A gas purifier hangs from a fixed brass head. The shell encloses its cartridge, holds the pressure and comes off by hand for each change. Depths run down from the head's shoulder, where the shell's rim stops.

- Head's spigot: 39.2 mm land to 8.2 mm deep, with a 34.59 × 2.62 mm O-ring in a groove 3 to 6.6 mm deep, root 35.2 mm; 1-1/2-12 UNF male thread from 12.5 to 29 mm.
- Cartridge: 29 mm across, 30.2 mm at its lower end, which hangs 116.6 mm deep. Gas must pass round and under it through at least 28 mm².
- Label: 50.8 × 76.2 mm, on a plain cylinder.
- Pressure: 138 bar working, 207 bar proof, burst above 552 bar.
- Room: 60 mm across, 145 mm deep with the shell on, and 260 mm deep to draw it straight down off the cartridge; mass under 0.35 kg.
- Outdoors, -40 to 74 °C; dry, non-corrosive gases.

At about 95 cm³ this shell weighs 0.26 kg in aluminium; brass would be 0.81 kg. I turn it from 6061-T6 bar and anodise it black.

The 34 mm bore leaves 1.9 mm round the cartridge's widest part, or 192 mm². The barrel is 44 mm outside, so 138 bar gives 55 MPa of hoop stress at the bore. The floor is 8 mm thick with a 3 mm corner radius, and lies 2.4 mm below the cartridge.

The mouth widens to a 50.8 mm collar, because the thread and seal bore need more room inside. The 39.3 mm seal bore squeezes the O-ring about 22%. A lead-in from 40.8 mm lets the ring enter without being cut. The female thread runs to 30 mm deep, past the spigot's end, with a relief behind it for the tool.

A 21 mm band of diamond knurl gives the hand its grip. Below it, 85 mm of plain barrel takes the label.

CAD program (CadQuery, mm):

```python
"""Shell. Origin under the closed end."""

from math import atan, degrees, pi, radians, sin, tan
import cadquery as cq

BODY_D = 50.8
SHELL_ROOT = 38.18
SEAL_BORE = 39.3
SEAL_MOUTH = 40.8
SEAL_LEAD = 2
SHELL_L, COLLAR_L, BARREL_D = 127, 35, 44
SLOPE_ANGLE, RIM_CHAMFER, FOOT_CHAMFER = 30, 1.5, 1
KNURL_TEETH, KNURL_ROWS, KNURL_PITCH = 84, 7, 3  # diamonds round the collar, along it, and their length
KNURL_DEPTH, KNURL_ROOT, KNURL_ANGLE = 0.4, 0.2, 120  # the groove between them, along the axis
KNURL_L, KNURL_LEAD = KNURL_ROWS * KNURL_PITCH, KNURL_TEETH * KNURL_PITCH
COLLAR_Z = SHELL_L - COLLAR_L
BARREL_L = COLLAR_Z - (BODY_D - BARREL_D) / 2 / tan(radians(SLOPE_ANGLE))
BORE_D, FLOOR, FLOOR_R = 34, 8, 3
SEAL_DEPTH, THREAD_DEPTH, RELIEF_DEPTH, RELIEF_D = 10, 30, 34.5, 38.6


def knurl_diamond():
    """One tooth of the knurl, on +x, its foot a little under the grooves' root."""
    flank, slant = tan(radians(KNURL_ANGLE / 2)), atan(pi * (BODY_D - KNURL_DEPTH) / KNURL_LEAD)
    half = KNURL_PITCH / 2 - KNURL_ROOT / 4
    height = KNURL_DEPTH + KNURL_ROOT / 4 / flank
    return (
        cq.Workplane("YZ", origin=(BODY_D / 2 - height, 0, 0))
        .polyline([(half * tan(slant), 0), (0, half), (-half * tan(slant), 0), (0, -half)])
        .close()
        .extrude(KNURL_DEPTH, taper=degrees(atan(flank * sin(slant))))
    )


diamond = knurl_diamond().val()
shell = cq.Workplane("XY").circle(BODY_D / 2).extrude(SHELL_L).faces(">Z").edges().chamfer(RIM_CHAMFER)

# Bore, thread relief, thread, seal bore and the O-ring's lead-in
bore, relief, thread, seal = BORE_D / 2, RELIEF_D / 2, SHELL_ROOT / 2, SEAL_BORE / 2
room = (
    cq.Workplane("XZ", origin=(0, 0, SHELL_L))
    .lineTo(0, FLOOR - SHELL_L)
    .lineTo(bore - FLOOR_R, FLOOR - SHELL_L)
    .tangentArcPoint((FLOOR_R, FLOOR_R), relative=True)
    .lineTo(bore, -RELIEF_DEPTH)
    .lineTo(relief, -RELIEF_DEPTH)
    .lineTo(relief, -THREAD_DEPTH)
    .lineTo(thread, -THREAD_DEPTH)
    .lineTo(thread, -SEAL_DEPTH - seal + thread)
    .lineTo(seal, -SEAL_DEPTH)
    .lineTo(seal, -SEAL_LEAD)
    .lineTo(SEAL_MOUTH / 2, 0)
    .close()
    .revolve(360, (0, 0, 0), (0, 1, 0))
)
shell = shell.cut(room)

# Diamond knurl, rolled into the lower part of the collar
band = (
    cq.Workplane("XY", origin=(0, 0, COLLAR_Z + KNURL_L))
    .circle(BODY_D)
    .circle(BODY_D / 2 - KNURL_DEPTH)
    .extrude(-COLLAR_L)
)
teeth = [
    diamond.moved(
        cq.Location((0, 0, COLLAR_Z + row * KNURL_PITCH / 2), (0, 0, 1), (row + 2 * tooth) * 180 / KNURL_TEETH)
    )
    for row in range(2 * KNURL_ROWS + 1)
    for tooth in range(KNURL_TEETH)
]
shell = shell.cut(band).union(cq.Workplane("XY").newObject(teeth))

# Barrel, between the foot's chamfer and the collar's slope
barrel = (
    cq.Workplane("XZ")
    .polyline([
        (BARREL_D / 2 - FOOT_CHAMFER, 0), (BODY_D / 2, 0), (BODY_D / 2, COLLAR_Z),
        (BARREL_D / 2, BARREL_L), (BARREL_D / 2, FOOT_CHAMFER),
    ])
    .close()
    .revolve(360, (0, 0, 0), (0, 1, 0))
)

result = shell.cut(barrel)
```
